Two 6001 ball bearings (12 × 28 × 8 mm) carry a drive wheel's 12 mm axle. Their facing sides must stay 26 mm apart when a screw in the axle's end clamps the whole stack with about 2 kN. Design what goes between them.

It turns with the axle, inside a bore of 25 mm. It may press only on the inner rings, whose faces are 17 mm across; anything wider would rub on the seals. It slides on by hand during assembly. We need 8,000 a year.

A plain sleeve does this. It is 26 mm long, so its length alone sets the bearing distance and the clamp force never passes through the balls.

The outside is 16 mm, half a millimetre inside the edge of the inner rings all round. The 12.2 mm bore slips over the axle with 0.1 mm to spare on each side. The ring that remains has an area of 84 mm², so 2 kN presses it with 24 MPa; no stronger steel is needed.

Free-cutting bar is faced, drilled and parted off in one chucking, then tumbled and zinc plated.

CAD program (CadQuery, mm):

```python
"""Bearing spacer."""

import cadquery as cq

WHEEL_BEARINGS = (1, 35)


def ring(outside, inside, start, end):
    return (
        cq.Workplane("XY", origin=(0, 0, start))
        .circle(outside / 2)
        .circle(inside / 2)
        .extrude(end - start)
    )


SPACER = (16, 12.2, WHEEL_BEARINGS[1] - WHEEL_BEARINGS[0] - 8)

result = ring(*SPACER[:2], 0, SPACER[2])
```
